Bow and stern of a 3.1 t underwater vehicle need a bumper along the foot of the frame. It meets the launch cage at up to 0.3 m/s, which is 140 J, and scrapes along it.

Datum: the middle of the frame's end face, at the lower edge. The face is 1,600 mm wide. A box rail forms it up to 140 mm, with a deck on top that ends at 150 mm. M10 screws come from inside the rail at y = ±200 and ±600, z = 75, and stand 29 mm out of the face. Their holes are slots that let them move along the rail by ±2 mm at the inner pair and ±4 mm at the outer.

Nothing may hang below the frame. The vehicle dives to 3,000 m, where it is about 20 K colder than on deck. Twelve a year.

A bumper that scrapes on steel should slide and give, so I use HDPE. It doesn't corrode and needs no coat.

The shape is a half-round bar of 75 mm radius. Its flat back covers the 150 mm of rail and deck, and its round nose leaves no edge to catch the cage. Bought as a profile, it only needs sawing and tapping. The back is 1,600 mm long; both ends are cut back at 45°, so the nose is 150 mm shorter and has no square corner.

Four M10 threads, 34 mm deep, are tapped in the back at ±200 and ±600 mm. They take the screws' 29 mm and leave the outside smooth.

Cold and pressure shrink the bar by up to 0.6% against the frame. At the outer screws that is 0.006 × 600 = 3.6 mm, within the slots' 4 mm.

The part in CadQuery (millimetres):

```python
"""End fender. x runs along the bar (the brief's y) and y out of the frame; the origin is the middle of the flat back, 75 mm above the brief's datum."""

import cadquery as cq

half_width = 800
deck_z = 150
rail_w = 80
skin_t = 20
skin_y = half_width - skin_t
beam_half = skin_y - rail_w
fender_r, fender_pitch = deck_z / 2, 400


def tap(face, points, m, pitch, depth):
    """Blind threads; the core hole runs three pitches deeper."""
    return face.pushPoints(points).cboreHole(m - pitch, m, depth, depth=depth + 3 * pitch)


def fender_bolts(span):
    count = int(span // fender_pitch) + 1
    return [(k - (count - 1) / 2) * fender_pitch for k in range(count)]


span = 2 * half_width
bolts = fender_bolts(2 * beam_half)

plan = (
    cq.Workplane("XY")
    .polyline([
        (span / 2, 0),
        (span / 2 - 2 * fender_r, 2 * fender_r),
        (-span / 2 + 2 * fender_r, 2 * fender_r),
        (-span / 2, 0),
    ])
    .close()
    .extrude(deck_z, both=True)
)

bar = (
    cq.Workplane("YZ")
    .moveTo(0, -fender_r)
    .threePointArc((fender_r, 0), (0, fender_r))
    .close()
    .extrude(span / 2, both=True)
    .intersect(plan)
)
back = bar.faces("<Y").workplane(origin=(0, 0, 0))
bar = tap(back, [(x, 0) for x in bolts], 10, 1.5, 34)  # bolted from inside the frame

result = bar
```
